- Case for the planetary gears and slip clutch of a prosthetic hand's drive; it also holds the output shaft's ball bearing.
- Datum: the motor housing's shoulder, z = 0, z toward the output.
- Housing: land 21 mm across to z = 0.8, then thread M21 × 0.5 from z = 1.6 to 3.7.
- Clutch sleeve: z = 4.2 to 17.6, 20.34 mm across up to z = 16.7 and tapering from there to 20.24 mm at its end; it turns when the clutch slips.
- On it lie a disc spring, 20 × 10.2 mm and 1 mm high as fitted, and a hardened ring, 16 × 10 × 1 mm. The ring needs 170 to 340 N, adjustable from outside on the finished drive.
- Ball bearing: 8 mm outside, z = 17.6 to 20.6. Within 5.5 mm of the axis, parts on the shaft reach up to z = 16.8; further out they stay below the sleeve's end.
- A frame plate's pilot, 8.96 mm across, comes in to z = 20.75 and must be centred.
- Room: a gear of 3.78 mm tip radius turns 15.5 mm off the axis; a wheel passes at z = 22.5.
- Lithium grease inside. 500 a year.

The neighbouring gear leaves a radius of 15.5 − 3.78 = 11.7 mm. I take 11.4 mm, so the barrel is 22.8 mm across and clears it by 0.3 mm. Round a 20.4 mm bore that leaves a wall of 1.2 mm.

Spring and bearing overlap in length, which keeps the barrel to 21.8 mm. A central boss, 9.96 mm outside, guides the hardened ring; inside, it takes the bearing against a lip. The spring lies in the annular room round the boss.

The end wall is 2 mm thick and has three M2 threads on a radius of 6.8 mm, over the ring. Their set screws press the ring with up to 340 / 3 = 113 N each and are reached from outside.

It is turned from 6061. Bore, land and thread are cut in one chucking, the seats for bearing and pilot together in the other, so each group is concentric. The annular room is milled.

The model, in CadQuery:

```python
"""Gear barrel. The brief's datum, the housing's shoulder, is at z = SEAM here: add 4.3 mm to a z of this program to get the brief's."""

import cadquery as cq

LEAD = 0.3
PLAY = 0.1
RUN = 0.04
NOSE_D = 9
SEAM = -4.3
FLOOR_TOP = -0.6
BARREL_D = 22.8
BARREL_THREAD = 21
LAND_L = 0.8
GEAR_W = 2.5
CARRIER_T = 2
BARREL_BORE = 20.4
CARRIER_AT = GEAR_W + PLAY
STAGE_2_AT = CARRIER_AT + CARRIER_T + PLAY
DRIVER_AT = STAGE_2_AT + GEAR_W + PLAY
CAM_T = 3
LIP_T = 0.75
CAM_AT = DRIVER_AT + CARRIER_T + PLAY
SQUARE_TOP, DRIVER_TOP = CAM_AT + CAM_T + PLAY, CAM_AT + CAM_T + LIP_T
LOCK_TOP = DRIVER_TOP + 1.5 * PLAY
CLUTCH_SPRING = (20, 10.2, 0.6, 1)
CLUTCH_SHIM = (10, 16, 1)
CLUTCH_SCREW_R = 6.8
CLUTCH_SCREW_ANGLES = (60, 180, 300)
CLUTCH_GAP = 0.2
SHIM_AT = LOCK_TOP + CLUTCH_SPRING[3]
SHIM_TOP, SHIM_BOSS, BOSS_END = SHIM_AT + CLUTCH_SHIM[2], CLUTCH_SHIM[0] - RUN, SQUARE_TOP + PLAY
CEILING = SHIM_TOP + CLUTCH_GAP
BEARING_D = 8
BEARING_W = 3
BEARING_LIP = 6.8
BEARING_AT = 13.3
BARREL_END = 17.5
BEARING_HOLE = BEARING_D - 0.01
BEARING_TOP = BEARING_AT + BEARING_W


def half_section(profile):
    """The sketch to revolve about z, from corners (diameter, z)."""
    return cq.Workplane("XZ").polyline([(d / 2, z) for d, z in profile]).close()


LAND_TOP = SEAM + LAND_L
THREAD_SPAN = (LAND_TOP + 0.3, FLOOR_TOP + 0.5)
BARREL = [(BARREL_THREAD + RUN, SEAM), (BARREL_D, SEAM), (BARREL_D, BARREL_END), (NOSE_D, BARREL_END), (NOSE_D, BEARING_TOP), (BEARING_HOLE, BEARING_TOP), (BEARING_HOLE, BEARING_AT),
          (BEARING_LIP, BEARING_AT), (BEARING_LIP, BOSS_END), (BARREL_BORE, BOSS_END), (BARREL_BORE, THREAD_SPAN[1] + 0.5), (BARREL_THREAD, THREAD_SPAN[1]), (BARREL_THREAD, THREAD_SPAN[0]), (BARREL_THREAD + RUN, THREAD_SPAN[0])]
CLUTCH_ROOM = [(SHIM_BOSS - 0.4, BOSS_END), (BARREL_BORE, BOSS_END), (BARREL_BORE, CEILING), (SHIM_BOSS, CEILING), (SHIM_BOSS, BOSS_END + 0.2)]

barrel = half_section(BARREL).revolve(360, (0, 0), (0, 1))
barrel = barrel.faces(">Z").edges().chamfer(LEAD)
barrel = barrel.faces("<Z").edges(cq.selectors.RadiusNthSelector(-1)).chamfer(0.2)
barrel = barrel.faces("<Z").edges(cq.selectors.RadiusNthSelector(0)).chamfer(0.15)

# the bearing's mouth
barrel = (
    barrel.edges("%CIRCLE")
    .edges(cq.selectors.BoxSelector((-1, -1, BEARING_TOP - 0.05), (1, 1, BEARING_TOP + 0.05)))
    .edges(cq.selectors.RadiusNthSelector(0))
    .chamfer(0.2)
)

barrel = barrel.cut(half_section(CLUTCH_ROOM).revolve(360, (0, 0), (0, 1)))

screws = (
    cq.Workplane("XY", origin=(0, 0, CEILING))
    .polarArray(CLUTCH_SCREW_R, CLUTCH_SCREW_ANGLES[0], 360, len(CLUTCH_SCREW_ANGLES))
    .circle(2 / 2)  # M2
    .extrude(BARREL_END - CEILING)
)

result = barrel.cut(screws)
```
